- Closes a two-wheeled toy robot from below, ties shells and gearbox together, and steadies it on the floor.
- Need: 150,000 a year.
- Datum: floor under the robot's middle; y forward, z up; mm.
- Shell bosses: 5.4 across, ends at z 9.2, at (±10.5, ±32.3); 2.6 × 8 screws.
- Gearbox feet: 4.6 across, ends at z 6.9, at (0, −11.5) and (0, 26.3); 2.2 × 8 screws. The gearbox's underside is at z 5.68 near x ±23.
- Band round the edge: lower edge at z 7.5, inside radius 39.06, outside 41.
- Wheels: 34 across, x ±29.5 to ±34.5, axle at y 4, z 17.
- Weight 2.8 N, centre of mass at y 1. A child may lean on it with 50 N.
- The mat has steps of up to 1 mm, met from any side; the tyres must keep their grip.

Two wheels need a third support, and the centre of mass lies 3 mm behind the axle, so the robot rests on a skid at y −29. That skid carries 2.8 × 3 / 33 = 0.25 N and leaves the rest to the tyres. A second skid at y 32.3 ends 1.5 mm above the floor: it catches a forward tip, but a 1 mm step can't lift the tyres with it. Both are round cones with 27° ramps, since steps come from every side, and are hollow to keep the wall even.

The floor is 1.8 mm thick and lies 3 mm up. Counterbores sink all six screw heads. Flared cups 0.6 deep guide the gearbox's feet home, and two short walls up to z 5.65 support its ends. A lip inside the rim centres the band with 0.2 mm of play.

ABS, injection moulded, with every feature along z, so the tool opens without slides.

The model, in CadQuery:

```python
"""Base."""

import math
import cadquery as cq

WALL = 1.8
SIDES = (-1, 1)
BIG_HOLE = 2.9
BIG_WELL = 5.6
HOLE = 2.5
BOSS = 4.6
LAP_PLAY = 0.1
BAND = [(41, 7.5), (43, 11.3), (44.2, 15.5), (44.7, 20.5)]
FLOOR_Z, FLOOR_R, BASE_R, BASE_BOSS_Z = 3, 37.3, 40.4, 9.2
BASE_SCREWS = [(s * 10.5, t * 32.3) for s in SIDES for t in SIDES]
SKIDS, SKID_RAMP = [(-29, 0), (32.3, 1.5)], 27  # (y, height over the floor)
AXLE_Y, WHEEL_WAY = 4, (-17, 20.1)  # the axle lies 3 ahead of the centre of mass
CASE_X = 27
LID_T = 1.5
DRIVE_SCREWS = [(0, -11.5), (0, 26.3)]
FOOT_Z = 6.9
FOOT_CUP = 0.6
REST_X = 23
REST_Z = 5.65


def tan(angle):
    return math.tan(math.radians(angle))


def posts(points, z, d, length, draft, way=-1):
    """Bosses or holes, d across at z, that widen by the draft on their way down (-1) or up (1)."""
    cone = cq.Solid.makeCone(d / 2, d / 2 + length * tan(draft), length, cq.Vector(0, 0, z), cq.Vector(0, 0, way))
    return cq.Workplane("XY").pushPoints(points).eachpoint(cone)


def turned(profile):
    """A ring or disc about z from its section (radius, z, corner radius)."""
    section = cq.Sketch().polygon([corner[:2] for corner in profile + profile[:1]])
    for u, v, r in profile:
        if r:
            section = section.reset().vertices(cq.selectors.NearestToPointSelector((u, v, 0))).fillet(r)
    return cq.Workplane("XZ").placeSketch(section.reset()).revolve(360, (0, 0, 0), (0, 1, 0))


def skid(y, z, d=0.0):
    """A cone with a round tip, which rides up a step from any side; d: the depth under its face."""
    tip, top = 1 - d * tan(SKID_RAMP / 2), FLOOR_Z + d
    reach = tip + (FLOOR_Z - z) / tan(SKID_RAMP)
    profile = [(0, z + d, 0), (tip, z + d, 3.8 - d), (reach, top, 0), (reach, top + 0.5, 0), (0, top + 0.5, 0)]
    return turned(profile).translate((0, y, 0))


def wheel_way(grow):
    """The opening for a wheel, moved outward by grow."""
    length, width = 50 - CASE_X - LID_T, WHEEL_WAY[1] - WHEEL_WAY[0]
    return cq.Sketch().rect(length + 2 * grow, width + 2 * grow).vertices().fillet(1 + grow).reset()


top = BAND[0][1]
lip = [(BASE_R - 1.55, top, 0), (BASE_R - 1.65, top + 1.3, 0), (BASE_R - 2.6, top + 1.3, 0), (BASE_R - 2.7, top - 1, 0)]  # centres the band
base = turned([(0, FLOOR_Z, 0), (FLOOR_R + 0.3, FLOOR_Z, 2), (BASE_R, top - 1, 0), (BASE_R, top, 0), *lip, (FLOOR_R - 0.8, FLOOR_Z + WALL, 1), (0, FLOOR_Z + WALL, 0)])

# Two ramped skids, two rests under the gearbox's ends, screw wells, and cups that find the gearbox's feet
for at in SKIDS:
    base = base.union(skid(*at))
for at in SKIDS:
    base = base.cut(skid(*at, WALL))

rest_h = REST_Z - FLOOR_Z - 1
rest_grow = rest_h * tan(1)
rest = (
    cq.Workplane("XY", origin=(REST_X + 0.6, AXLE_Y + 4, FLOOR_Z + 1))
    .rect(1.2 + 2 * rest_grow, 8 + 2 * rest_grow)
    .workplane(offset=rest_h)
    .rect(1.2, 8)
    .loft(ruled=True)
)
base = base.union(rest).union(rest.mirror("YZ"))

base = (
    base.union(posts(BASE_SCREWS, BASE_BOSS_Z, 8.2, BASE_BOSS_Z - FLOOR_Z - 1.5, 1))
    .union(posts(DRIVE_SCREWS, FOOT_Z + FOOT_CUP, 7.4, 3.8, 1))
    # Counterbores for the screws into the shells and into the gearbox
    .cut(posts(BASE_SCREWS, BASE_BOSS_Z - 1.7, BIG_WELL - 0.2, 7, 1))
    .cut(posts(DRIVE_SCREWS, FOOT_Z - 1.6, 4.8, 5, 1))
    .cut(posts(DRIVE_SCREWS, FOOT_Z, BOSS + LAP_PLAY, 1, 40, way=1))
    .cut(cq.Workplane("XY").pushPoints(BASE_SCREWS).circle(BIG_HOLE / 2).extrude(12))
    .cut(cq.Workplane("XY").pushPoints(DRIVE_SCREWS).circle(HOLE / 2).extrude(12))
)

opening = (
    cq.Workplane("XY", origin=((CASE_X + LID_T + 50) / 2, sum(WHEEL_WAY) / 2, 0))
    .placeSketch(wheel_way(0.2), wheel_way(0.2 + 10 * tan(1)).moved(cq.Location((0, 0, 10))))
    .loft(ruled=True)
)
base = base.cut(opening).cut(opening.mirror("YZ"))

result = base
```
